A packing robot needs a permanent plate for its type, serial number and electrical ratings, on the flank of its powder-coated cast aluminium base. Measured from the upper rear corner of that flank, the flat field is 113 mm long at the top edge, grows longer toward the foot and is 157 mm high; no holes may be made in it, because the wiring runs right behind the wall. The room is dry, the plate carries no load but gets wiped, and 300 are needed a year.

The plate must stay readable and hold on without screws. I cut it by laser from 1 mm aluminium 5052 and leave it bare, which is enough for wiping in a dry room. Aluminium on an aluminium base also expands with it, which spares the glue. A blank plate would tell nobody anything, so type, serial number and ratings are engraved by laser, about 0.1 mm deep in letters at least 3 mm high, before it is glued on. Wiping doesn't take engraving off, as it would ink. The model leaves the lettering out, because the serial number differs on every plate; a comment there calls for it.

At 96 × 66 mm it leaves 17 mm of the field's 113 mm length, so it can sit clear of the rear edge and of the slanted front edge. The glued area is 96 × 66 = 6,300 mm², ample for a sheet of about 17 g. The corners have a 3 mm radius, so that a cloth doesn't catch on them. The back stays flat and whole, as there are no fixing holes.

The model, in CadQuery:

```python
"""Rating plate. Origin in the middle of its back: x runs forward along the flank, y up, z out from the wall.
On the base the origin lies 57 mm forward of the flank's upper rear corner and 39 mm below it."""

import cadquery as cq

RATING_PLATE = (96, 66, 1)  # type, serial number and ratings are laser-engraved in the front, 0.1 deep, in letters at least 3 high


def make_rating_plate():
    length, width, thickness = RATING_PLATE
    return (
        cq.Workplane("XY")
        .rect(length, width)
        .extrude(thickness)
        .edges("|Z")
        .fillet(3)
    )


result = make_rating_plate()
```
